The body of a small oil damper, which calms a belt tensioner. Distances are in mm from the rod eye's centre, with the damper closed.

- Closed end: a welded cap, 19.8 mm spigot, flange face at 179.
- Separator: 19.9 mm across, with two grooves 2 mm wide and 0.45 mm deep, at 132.5 and 136.5. It must be fixed there.
- Rod guide: 19.9 mm across, the same groove at 38.5. A steel washer on top of it ends at 30.5. Both must stay in for life; the 10 mm rod passes through.
- Two pistons slide in the bore. The rod's has a nylon band 19.96 mm across, which runs between 116 and 81. The gas piston, 19.7 mm across with an O-ring, floats between separator and cap.
- Two O-rings must slide in through the open end unharmed.
- Rubber boot: grips the outside at the open end, with an inner bead at 38.5.
- Side lug: welded on from 80 to 122. Its bolt is 29.5 mm off the axis and holds against a rod pull of 1.07 kN.
- Oil at 45 bar. 100,000 a year.

Steel tube of S235, 24 mm outside and 20 mm inside, welds well and can be rolled cold. Pressure hardly matters: 4.5 x 20 / (2 x 2) = 23 MPa. The lug sets the 2 mm wall. It bends the tube with 1.07 kN x 29.5 mm = 32 Nm, or 45 MPa before the weld adds its notch.

Nothing is screwed into the tube. Three beads, 0.5 mm deep, are rolled into the grooves of separator and guide. The mouth is rolled inward over the steel washer to a 16 mm hole, which clears the rod and shuts the damper for good. The guide is thus held twice. The bead at 38.5 also leaves a groove outside, which the boot's own bead catches.

The open end is first turned to a shallow lead-in for the O-rings. It ends up in the rolled lip, where its trace remains. The bore is reamed after welding, since the heat distorts it.

The part in CadQuery (millimetres):

```python
"""Tube."""

import cadquery as cq

TUBE_D, TUBE_WALL, TUBE_MOUTH, STRUT_END, CAP_T = 24, 2, -28.5, -181, 2  # the wall carries the lug's weld
GROOVES, BEAD_W, BEAD_H = (-132.5, -136.5), 2, 0.5
MOUTH_SINK, MOUTH_LEAD = 0.6, 1.7  # 20 degree lead-in for the O-rings, which ends up in the rolled lip
LIP_HOLE = 16
GUIDE_BEAD = -38.5
BORE = TUBE_D - 2 * TUBE_WALL


def ring(r, z):
    """Picks the circular edge of radius r at height z."""
    return lambda e: e.geomType() == "CIRCLE" and abs(e.radius() - r) < 1e-3 and abs(e.Center().z - z) < 1e-3


outer, inner, end = TUBE_D / 2, BORE / 2, STRUT_END + CAP_T
beads = sorted((*GROOVES, GUIDE_BEAD))


def wall(r, width):
    return [p for z in beads for p in ((r, z - width / 2), (r - BEAD_H, z - width / 4), (r - BEAD_H, z + width / 4), (r, z + width / 2))]


lip = [(outer, TUBE_MOUTH), (LIP_HOLE / 2 + MOUTH_LEAD, TUBE_MOUTH), (LIP_HOLE / 2, TUBE_MOUTH - MOUTH_SINK),
       (LIP_HOLE / 2, TUBE_MOUTH - TUBE_WALL), (inner, TUBE_MOUTH - TUBE_WALL)]

result = (
    cq.Workplane("XZ")
    .polyline([(outer, end), *wall(outer, 0.8 * BEAD_W), *lip, *wall(inner, BEAD_W)[::-1], (inner, end)])
    .close()
    .revolve(360, (0, 0), (0, 1))
    .edges().filter(ring(outer, TUBE_MOUTH)).fillet(TUBE_WALL + 0.2)
    .edges().filter(ring(inner, TUBE_MOUTH - TUBE_WALL)).fillet(0.2)
)
```
